Please design the lower body of an insulated 690 V busbar; 50,000 a year. Datum: middle of its underside, y rearward, z up.

- Nine copper forks drop through the floor at x = −59, −45, −31, −14, 0, 14, 31, 45, 59, y = 4. Heads 7.8 wide, necks 6, thickness 1.52. Hold them in plane. Six stems cross to them from the front, below z = 4.8.
- Three spines at y = −4, 0, 4, in cover channels at least 1.6 wide, have their lower edges at z = 11.5, straight at x = ±20 to ±25. An upward pull of 200 N on the body must lift them there.
- The cover, 130 × 13, rests at z = 18.2. Its skirt, 127.7 × 11.3, reaches z = 5.5. Catches 5.2 wide stand 0.7 proud of it, shoulders at z = 15.35, at x = −38 in front and +38 behind.
- Terminal walls rise to z = 1.6: 2 wide at 7.25 either side of x = −45, 0, 45; 4 wide at ±22.5.
- Terminal mouths, 9.5 wide, reach y = 6.2; screen the necks there.

Creepage between phases: 10 mm. Someone may lean on a long side with 100 N.

The forks enter from above, so each floor slot must pass a 7.8 mm head. I make it 8.4 × 1.62 mm with a chamfered mouth: free lengthwise, 0.05 mm a side across the copper.

A slot that passes the head cannot lift it. Six posts therefore rise to z = 11.45, just under the spines. Their tops are about 4.1 mm² each, so 200 N presses them with 8 MPa.

Injection moulding in PA6 V0 suits 50,000 a year. Floor and ends are 1 mm. The long sides are 0.8 mm, so they can bow over the catches and then rest on the skirt when leant on. Slides form the two 6 × 2.9 mm windows; everything inside draws with the core.

Eight notches, 2 mm deep and 3 or 5 mm wide, clear the terminal walls. Over them stand 1 mm partitions up to z = 5.3, just below the skirt, to lengthen the creepage path. Nine tongues, 3.1 mm long, cover the upper part of the necks from behind.

The part in build123d (millimetres):

```python
"""Housing."""

from build123d import *

DEVICES, DEVICE_PITCH, POLE_PITCH = 3, 45, 14
DEVICE_X = [(i - (DEVICES - 1) / 2) * DEVICE_PITCH for i in range(DEVICES)]
FORK_X = [x + pole * POLE_PITCH for x in DEVICE_X for pole in (-1, 0, 1)]
GAP_X = [x + DEVICE_PITCH / 2 for x in DEVICE_X[:-1]]
LENGTH, DEPTH, HEIGHT, COVER_T = 130, 13, 19.5, 1.3
RIM_Z = HEIGHT - COVER_T
WALL, SIDE_T, DRAFT = 1, 0.8, 0.5  # floor and ends; long sides, which the skirt lines
PLAY, EXIT_PLAY, COVER_PLAY = 0.3, 0.05, 0.05  # beside the fork heads, across the exits, beside the skirt
CORNER_R, EDGE_R, END_R = 0.7, 0.5, 1
INSIDE_R = 0.3
BEVEL_H, BEVEL_IN, BEVEL_R = 4.2, 0.7, 4
NOTCH_W, NOTCH_OFFSET, GAP_W, NOTCH_H, NOTCH_DRAFT = 3, 7.25, 5, 2, 2
TONGUE_W, TONGUE_T, TONGUE_H, TONGUE_PITCH = 8, 1, 3.1, 14.4
WINDOW_W, WINDOW_H, WINDOW_R, WINDOW_TOP, RECESS = 6, 2.9, 0.6, 15.6, 0.1
CATCH_X = 38
SEAT_L, SEAT_T, SEAT_PLAY = 5, 1, 0.05  # posts under the spines
PARTITION_Z, EXIT_LEAD = 5.3, 0.5
PARTITION_X = GAP_X + [x + side * (NOTCH_OFFSET - NOTCH_W / 2) for x in DEVICE_X for side in (-1, 1)]
SKIRT_INSET = SIDE_T + COVER_PLAY
SKIRT_T = 0.85
CHANNEL_W = 1.6
COPPER_T = 1.52
HEAD_W = 7.8
SPINE_H = 6.7
SPINE_PITCH = DEPTH / 2 - SKIRT_INSET - SKIRT_T - CHANNEL_W / 2
FORK_Y = SPINE_PITCH
EXIT_W = COPPER_T + 2 * EXIT_PLAY
SPINE_Z = RIM_Z - SPINE_H
SPINES = [(pole * POLE_PITCH, pole * SPINE_PITCH) for pole in (-1, 0, 1)]
CATCHES = [Pos(-CATCH_X, -DEPTH / 2), Pos(CATCH_X, DEPTH / 2) * Rot(Z=180)]


def hanging(length, width, height, taper=DRAFT):
    """A drafted block that hangs from z = 0 and narrows downward by taper."""
    with BuildPart() as block:
        Box(length, width, height, align=(Align.CENTER, Align.CENTER, Align.MAX))
        draft(block.faces().filter_by(Axis.Z, reverse=True), Plane.XY, -taper)
    return block.part


def trough(inset, side_inset):
    """The housing's drafted, bevelled and notched form, inset from its outside."""
    with BuildPart() as form:
        add(Pos(Z=RIM_Z) * hanging(LENGTH - 2 * inset, DEPTH - 2 * side_inset, RIM_Z - inset))
        bottom = form.faces().sort_by(Axis.Z)[0]
        chamfer(bottom.edges().sort_by(Axis.Y)[0], BEVEL_IN * (1 - inset / BEVEL_H), BEVEL_H - inset, reference=bottom)
        fillet(form.edges().filter_by(Axis.X).group_by(Axis.Z)[1], BEVEL_R - inset)
        notches = [(x + side * NOTCH_OFFSET, NOTCH_W) for x in DEVICE_X for side in (-1, 1)]
        with BuildSketch(Plane.XZ):
            for x, width in notches + [(x, GAP_W) for x in GAP_X]:
                with Locations((x, inset)):
                    Trapezoid(width + 2 * inset, NOTCH_H, 90 - NOTCH_DRAFT, align=(Align.CENTER, Align.MIN))
        extrude(amount=DEPTH, both=True, mode=Mode.SUBTRACT)
        collars = form.edges().filter_by(Axis.Y).group_by(Axis.Z)[0].sort_by(Axis.X)
        fillet(collars[1:-1], INSIDE_R if inset else EDGE_R)
        ends = form.faces().sort_by(Axis.X)
        corners = [edge for end in (ends[0], ends[-1]) for edge in end.edges().sort_by(Axis.Z)[1:-1]]
        fillet(corners, INSIDE_R if inset else CORNER_R)
        with BuildSketch(Plane.XZ):  # rounds the lower edge of each end
            RectangleRounded(LENGTH, 2 * HEIGHT, END_R, align=(Align.CENTER, Align.MIN))
        extrude(amount=DEPTH, both=True, mode=Mode.INTERSECT)
    return form.part


def hollow():
    """The room inside the housing, with nine chamfered exits that pass the fork heads and hold the necks in one plane."""
    with BuildPart() as room:
        add(trough(WALL, SIDE_T))
        with BuildSketch(*[Plane.YZ.offset(x) for x in FORK_X]), Locations((FORK_Y, WALL)):
            Rectangle(EXIT_W, WALL, align=(Align.CENTER, Align.MAX))
            Trapezoid(EXIT_W + 2 * EXIT_LEAD, EXIT_LEAD, 45, rotation=180, align=(Align.CENTER, Align.MIN))
            # The mouth runs up through the floor's fillet, so the core draws freely
            Rectangle(EXIT_W + 2 * EXIT_LEAD, INSIDE_R, align=(Align.CENTER, Align.MIN))
        extrude(amount=HEAD_W / 2 + PLAY, both=True)
    return room.part


deck_z = NOTCH_H + WALL
with BuildPart() as housing:
    add(trough(0, 0))
    add(hollow(), mode=Mode.SUBTRACT)
    # A partition over each notch lengthens the creepage from stem to stem
    with BuildSketch(Plane.XY.offset(deck_z)), Locations([(x, 0) for x in PARTITION_X]):
        Rectangle(WALL, DEPTH - WALL)
    extrude(amount=PARTITION_Z - deck_z, taper=DRAFT)
    # Two seats under each spine take the pull
    with BuildSketch(Plane.XY.offset(deck_z)), Locations([(x, y) for x in GAP_X for _, y in SPINES]):
        Rectangle(SEAT_L, SEAT_T)
    extrude(amount=SPINE_Z - SEAT_PLAY - deck_z, taper=DRAFT)
    # Tongues cover the backs of the necks
    tongue = hanging(TONGUE_W, TONGUE_T, TONGUE_H)
    with Locations([(x, FORK_Y + (EXIT_W + TONGUE_T) / 2) for x in DEVICE_X]), GridLocations(TONGUE_PITCH, 0, 3, 1):
        add(tongue)
    # Snap windows, each under a shallow recess
    for place in CATCHES:
        face = Plane(place * Pos(Z=WINDOW_TOP - WINDOW_H) * Rot(X=90))
        with BuildSketch(face) as window:
            Rectangle(WINDOW_W, WINDOW_H, align=(Align.CENTER, Align.MIN))
            fillet(window.vertices().group_by(Axis.Y)[-1], WINDOW_R)
        extrude(amount=-WALL - RECESS, mode=Mode.SUBTRACT)
        with BuildSketch(face):
            Rectangle(WINDOW_W, RIM_Z, align=(Align.CENTER, Align.MIN))
        extrude(amount=-RECESS, mode=Mode.SUBTRACT)

result = housing.part
```
